Behind the front panel of a small pump unit, each motor hangs on a plate held by three of these.

- The plate's front face must stand 42 mm behind the panel's back face, and parallel to it.
- Panel: 3 mm thick, with a 4.5 mm hole countersunk from the front for an M4 screw.
- Motor plate: 3 mm thick, with a slot 4.5 mm wide and 7.5 mm long, also for M4. It must slide along the slot when loosened, to tension a belt, while the other end stays tight.
- The belt pulls the plate parallel to the panel with up to 60 N, shared by the three.
- 240 a year.

Each pillar takes 20 N at 42 mm, or 840 N mm. At the tapped end of an 8 mm bar that is 840 / 47 = 18 MPa, so aluminium 6061-T6 is ample. The diameter is set more by the slot: an 8 mm bar, once chamfered, leaves 1.45 mm of seat on each side of its 4.5 mm width.

Both ends are tapped M4, 10 mm deep. A 12 mm screw through the 3 mm panel then finds 9 mm of thread, and the plate's screw can be loosened without touching it. The middle stays solid.

It is bright bar, faced to length and tapped on the lathe, which keeps the ends square so that the plate stands parallel. The edges have 0.3 mm chamfers.

The model, in OpenSCAD:

```openscad
// Pillar.

$fn = 96;

ROD_D = 8;
PILLAR_L = 42;
PITCH = [[3, 0.5], [4, 0.7], [5, 0.8], [6, 1]];
TAP_DRILL = [[3, 2.5], [4, 3.3], [5, 4.2], [6, 5]];
EDGE = 0.3;
eps = 0.01;

function drilled_depth(size, depth) = depth + 2 * lookup(size, PITCH);

// Blind tapped hole, down from the origin.
module tapped(size, depth) {
    translate([0, 0, -depth])
        cylinder(d = size, h = depth + eps);
    translate([0, 0, -drilled_depth(size, depth)])
        cylinder(d = lookup(size, TAP_DRILL), h = drilled_depth(size, depth));
}

ROD_THREAD = 10;
length = PILLAR_L;

module rod() {
    r = ROD_D / 2;
    rotate_extrude()
        polygon([
            [0, 0],
            [r - EDGE, 0],
            [r, EDGE],
            [r, length - EDGE],
            [r - EDGE, length],
            [0, length]
        ]);
}

difference() {
    rod();
    translate([0, 0, length])
        tapped(4, ROD_THREAD);
    rotate([180, 0, 0])
        tapped(4, ROD_THREAD);
}
```
